A wafer pod rides on conveyors and is clamped to load ports by its base plate. x, y from the wafers' axis (+y to the door), z from the plate's underside; mm.

- Conveyor: flat strips at x ±183–195, z 0.
- Port clamp: enters openings of 30×14 at (0,0) and (0,60), then pulls 175 N down at y 9 or 69, z 7.
- Body: 4.2 screws, heads 3.5 high, at (±139,−72), (±22,16), (±22,76), z 9.
- Coupling grooves, 53×29, radial at (±103.5,72), (0,−108): screwed through ears 34.5 either side, underside z 6.5.
- Handles: M5 at (±178,−47), (±178,36), z 21; 120 N up each.
- Port sensors: (±82,22), (±72,−95), (0,−30), z 0.
- Code holes of 9: (±28,−147), (±45,−147).
- Grommets of 23 at (±81,−141), 57 at (±130,16): changed from below.
- Radio tag 3.85×23: (0,−166.5), z 9.4.
- Card holder's feet, 10×2.8: x ±54, z 3.5.
- Dissipative, self-draining, 70 °C.
- 20,000 yearly.

The clamp's 175 N is the largest single load. Ahead of each opening lies a ledge 4.5 mm thick, which spans 44 mm between two of the body's screws. Ribs box it in, so the pull goes up those screws instead of bending the 3 mm plate around it.

Only the conveyor strips and the sensor pads need to lie at z 0. The middle is therefore raised by 2.5 mm, and five pads 15 mm across come down from it. All screw heads stay at least 0.5 mm inside the underside.

Six posts press on the ears of the coupling grooves and clamp them straight to the body. The plate's own thickness then does not set the height of the wafers.

Holes 0.6 mm wider than the grommets let these be changed with the plate in place. Further windows drain wash water, except from the pads' hollow tops, which must be blown dry. The tag lies in a snap-in cradle at the rear edge, between two bridges for the card holder's feet.

It is injection moulded in carbon-filled polycarbonate, which is dissipative and keeps its stiffness at 70 °C.

The model, in CadQuery:

```python
"""Base plate."""

import math
import cadquery as cq

DRAFT = 1
PLAY = 0.2


def both(*places):
    """These places, and their mirror images across x = 0."""
    return [(side * x, y) for x, y in places for side in (1, -1)]


def symmetric(*half):
    """A whole outline from its right half."""
    return [*half, *((-x, y) for x, y in reversed(half) if x)]


def span(x0, x1, y0, y1):
    return [(x0, y0), (x1, y0), (x1, y1), (x0, y1)]


PINS = [*both((115, 80)), (0, -120)]
TAP_CLEAR = 4.6
TAP_HEAD_ROOM = 8.8
TAP_SEAT = 3
M5_CLEAR = 5.5
M5_HEAD_ROOM = 10
CUP_D = 13
REAR = -171
RIB = 2.6
GROOVE_SKIRT = (53, 29)
GROOVE_EAR = 34.5
GROOVE_EAR_Z = (6.5, 9.5)
GROOVE_POSTS = [
    (x * (0.9 + way * GROOVE_EAR / math.hypot(x, y)), y * (0.9 + way * GROOVE_EAR / math.hypot(x, y)))
    for way in (-1, 1)
    for x, y in PINS
]
GROOVE_SEAT = GROOVE_EAR_Z[0] - 2.5
CLAMP_HOLE, CLAMPS_Y, CLAMP_TOP, CLAMP_REACH, CLAMP_POST_X = (30, 14), (0, 60), 7, 16, 22
CLAMP_POSTS = [(CLAMP_POST_X, y + CLAMP_REACH) for y in CLAMPS_Y]
CORNER_POST = (139, -72)
BASE_JOINT = 9
BASE_POSTS = both(CORNER_POST, *CLAMP_POSTS)
INLETS = both((81, -141))
INLET_D = 23
BREATHERS = both((130, CLAMP_REACH))
BREATHER_D = 57
PLATE, RIM_H, FIELD_UNDER, FIELD_TOP = 3, 8, 2.5, 5.5
BASE_X, BASE_CUT_Y, BASE_CUT_X, BASE_FRONT, RAIL_IN, RAIL_FRONT = 195, -98, 122, 134, 174, 158
FIELD = symmetric((56, -158), (56, -112), (108, -112), (108, -157), (124, -157), (154, -126), (183, -89), (183, 128))
DRAIN = [(171, -68), (150, -88), (151, -110), (172, -87)]
RAIL_SLOT, RIM_RUNOUT, PORT_PAD_D = span(185, 191, -11, -5), 39, 31
LIGHTENING = [span(60, 150, -50, -22), span(36, 70, 88, 120)]
BASE_RIBS = [(118, -150), (120.5, -150), (120.5, -58), (152, -58), (152, -55.5), (112, -55.5), (112, -58), (118, -58)]
BASE_RIB_TOP = 12.5
TOWER_X, TOWER_W, TOWER_H, BRIDGE_X, BRIDGE_W, BRIDGE_H = 116, 10, 16.5, 56, 20, 9
INFO_PADS, INFO_D = both((28, -147), (45, -147)), 9
SENSE_PADS = [*both((82, 22), (72, -95)), (0, -30)]
TAG_D, TAG_L, TAG_Y, TAG_Z, CRADLE_W, CRADLE_H = 3.85, 23, -166.5, 9.4, 36, 12.5  # tag
TAG_WINDOW, TAG_BARB = span(-4, 4, TAG_Y, TAG_Y + TAG_D / 2 + 0.05), TAG_Z + 1.5
HANDLE_X = 178
HANDLE_Y = (-47, 36)
HANDLE_JOINT = 21
DOME_D = 13.5
HANDLE_POSTS = both(*((HANDLE_X, y) for y in HANDLE_Y))
CARD_T = 2.5


def posts(places, d, start, end):
    """Round bosses or cored holes: d across at start, narrowing toward end."""
    high = abs(end - start)
    cone = cq.Solid.makeCone(
        d / 2,
        d / 2 - high * math.tan(math.radians(DRAFT)),
        high,
        cq.Vector(0, 0, 0),
        cq.Vector(0, 0, 1 if end > start else -1),
    )
    return cq.Workplane(origin=(0, 0, start)).pushPoints(places).eachpoint(lambda loc: cone.moved(loc), True)


def holes(places, d, start, end):
    return cq.Workplane(origin=(0, 0, start)).pushPoints(places).circle(d / 2).extrude(end - start)


def pads(outlines, start, end, plane="XY", r=0, draft=DRAFT):
    """Pads or pockets: these outlines at start, narrowing toward end."""
    sketch = cq.Workplane(plane).workplane(offset=start)
    for outline in outlines:
        sketch = sketch.polyline(outline).close()
    solid = sketch.extrude(end - start, taper=draft)
    return solid.edges("|Z").fillet(r) if r else solid


def around(places, w, h):
    return [span(x - w / 2, x + w / 2, y - h / 2, y + h / 2) for x, y in places]


def paired(*outlines):
    return [[(side * x, y) for x, y in outline][::side] for outline in outlines for side in (1, -1)]


def plan(z, front=()):
    """The outline of the plate at z, by way of these points along its front."""
    r = 9
    bulge = 3.5 * math.sqrt(0.5)
    cut_x, cut_y = (BASE_CUT_X + BASE_X) / 2 + bulge, (REAR + BASE_CUT_Y) / 2 - bulge
    round_x, round_y = (size - r + r * math.sqrt(0.5) for size in (BASE_X, RAIL_FRONT))
    sketch = (
        cq.Workplane(origin=(0, 0, z))
        .moveTo(BASE_CUT_X, REAR)
        .threePointArc((cut_x, cut_y), (BASE_X, BASE_CUT_Y))
        .lineTo(BASE_X, RAIL_FRONT - r)
        .threePointArc((round_x, round_y), (BASE_X - r, RAIL_FRONT))
    )
    for x, y in front:
        sketch = sketch.lineTo(x, y)
    return (
        sketch.lineTo(r - BASE_X, RAIL_FRONT)
        .threePointArc((-round_x, round_y), (-BASE_X, RAIL_FRONT - r))
        .lineTo(-BASE_X, BASE_CUT_Y)
        .threePointArc((-cut_x, cut_y), (-BASE_CUT_X, REAR))
        .close()
    )


def make_base_plate():
    base = plan(0, symmetric((RAIL_IN, RAIL_FRONT), (RAIL_IN, BASE_FRONT))).extrude(RIM_H, taper=DRAFT)
    # The conveyor rails' rims, which run out along the cut corners
    base = base.cut(plan(RIM_H).offset2D(-PLATE, "intersection").extrude(PLATE - RIM_H, taper=DRAFT))
    base = base.cut(pads(around([(0, RAIL_FRONT)], 2 * (RAIL_IN + 4), 3 * (RAIL_FRONT - BASE_FRONT)), RIM_H, PLATE))
    runout = [(BASE_CUT_Y, RIM_H), (REAR - 1, RIM_H), (REAR - 1, PLATE), (BASE_CUT_Y - RIM_RUNOUT, PLATE)]
    base = base.cut(pads([runout], -BASE_X, BASE_X, "YZ", draft=0))
    # Raised field, hollow underneath, inside the flat border that runs on a conveyor
    base = (
        base.union(pads([FIELD], PLATE, FIELD_TOP, draft=0))
        .union(holes(INLETS, PORT_PAD_D, PLATE, FIELD_TOP))
        .cut(cq.Workplane().polyline(FIELD).close().offset2D(-PLATE, "intersection").extrude(FIELD_UNDER))
        .cut(holes(INLETS, PORT_PAD_D - 2 * PLATE, 0, FIELD_UNDER))
        .cut(pads(paired(DRAIN, RAIL_SLOT, *LIGHTENING), 0, FIELD_TOP, r=2, draft=0))
    )
    # Rear edge: notches with their walls, bridges for the card holder's feet, the tag's cradle
    notches = (
        cq.Workplane(origin=(0, 0, TOWER_H))
        .pushPoints(both((TOWER_X, REAR)))
        .rect(TOWER_W - 6, 15 - 6)
        .offset2D(3)
        .extrude(-TOWER_H, taper=DRAFT)
    )
    bridges = both((BRIDGE_X, REAR + 4))
    base = (
        base.union(pads(around(both((TOWER_X, REAR + 5)), TOWER_W + 5, 10), FIELD_UNDER, TOWER_H))
        .cut(notches)
        .union(pads(around(bridges, BRIDGE_W, 8), FIELD_UNDER, BRIDGE_H))
        .cut(pads(around(bridges, BRIDGE_W - 5, 10), PLATE, BRIDGE_H - 2.5, draft=0))
        .cut(pads(around(bridges, BRIDGE_W - 5, 8), 0, PLATE, draft=0))
    )
    behind, ahead, barb = TAG_Y - TAG_D / 2, TAG_Y + TAG_D / 2 + 0.05, TAG_BARB
    cradle = symmetric(
        (CRADLE_W / 2, REAR + 0.1),
        (CRADLE_W / 2, behind),
        (TAG_L / 2 + 2.2, behind),
        (TAG_L / 2 + 2.2, ahead + 1),
        (TAG_L / 2 + PLAY, ahead + 1),
        (TAG_L / 2 + PLAY, behind),
    )
    catch = [
        (ahead, PLATE),
        (ahead + 1.4, PLATE),
        (ahead + 1.1, CRADLE_H),
        (ahead, CRADLE_H),
        (ahead - 0.5, barb + 0.4),
        (ahead - 0.5, barb),
        (ahead, barb),
    ]
    base = (
        base.union(pads([cradle], PLATE, CRADLE_H))
        .union(pads(paired(span(6, 8, behind - 1, ahead + 1)), PLATE, TAG_Z - TAG_D / 2))
        .union(pads([catch], -4, 4, "YZ", draft=0))
        .cut(pads([TAG_WINDOW], 0, PLATE, draft=0))
    )
    # A thick ledge ahead of each hole for the port's clamp, boxed by ribs between two screws
    w, h = (size / 2 for size in CLAMP_HOLE)
    for y in CLAMPS_Y:
        ribs = symmetric(
            (w + 3 - RIB / 2, y + CLAMP_REACH - RIB / 2),
            (w + 3 - RIB / 2, y - h),
            (w + 3 + RIB / 2, y - h),
            (w + 3 + RIB / 2, y + CLAMP_REACH - RIB / 2),
            (CLAMP_POST_X, y + CLAMP_REACH - RIB / 2),
            (CLAMP_POST_X, y + CLAMP_REACH + RIB / 2),
        )
        ledge = span(-CLAMP_POST_X, CLAMP_POST_X, y + h - 4, y + CLAMP_REACH)
        base = base.union(pads([ledge], FIELD_TOP, CLAMP_TOP, draft=0))
        base = base.union(pads([ribs], FIELD_TOP, BASE_JOINT - PLAY))
    base = base.cut(pads(around([(0, y) for y in CLAMPS_Y], *CLAMP_HOLE), 0, CLAMP_TOP, r=4, draft=0))
    # Posts for the shell, the grooves and the handles
    for places, seat, top in (
        (BASE_POSTS, BASE_JOINT - TAP_SEAT, BASE_JOINT),
        (GROOVE_POSTS, GROOVE_SEAT, GROOVE_EAR_Z[0]),
    ):
        base = (
            base.union(posts(places, CUP_D + 0.5, FIELD_TOP, top))
            .cut(posts(places, TAP_HEAD_ROOM, 0, seat))
            .cut(holes(places, TAP_CLEAR, 0, top))
        )
    base = (
        base.union(posts(HANDLE_POSTS, DOME_D + 0.7, PLATE, HANDLE_JOINT))
        .cut(posts(HANDLE_POSTS, M5_HEAD_ROOM + 0.6, 0, HANDLE_JOINT - CARD_T))
        .cut(holes(HANDLE_POSTS, M5_CLEAR, 0, HANDLE_JOINT))
    )
    # What the load port meets: grooves, info and sensing pads, and holes through which the grommets are changed
    for x, y in PINS:
        groove = cq.Plane(origin=(0.9 * x, 0.9 * y, 0), xDir=(x, y, 0), normal=(0, 0, 1))
        base = base.cut(cq.Workplane(groove).rect(GROOVE_SKIRT[0] + 1, GROOVE_SKIRT[1] + 1).extrude(FIELD_TOP))
    for places, d in ((INLETS, INLET_D), (BREATHERS, BREATHER_D)):
        base = base.cut(holes(places, d + 3 * PLAY, 0, FIELD_TOP))
    return (
        base.union(posts(INFO_PADS, INFO_D + 4.5, FIELD_TOP, BRIDGE_H))
        .cut(holes(INFO_PADS, INFO_D, 0, BRIDGE_H))
        .union(posts(SENSE_PADS, 15, FIELD_UNDER, 0))
        .cut(posts(SENSE_PADS, 10, FIELD_TOP, FIELD_UNDER))
        .union(pads(paired(BASE_RIBS), FIELD_TOP, BASE_RIB_TOP))
    )


result = make_base_plate()
```
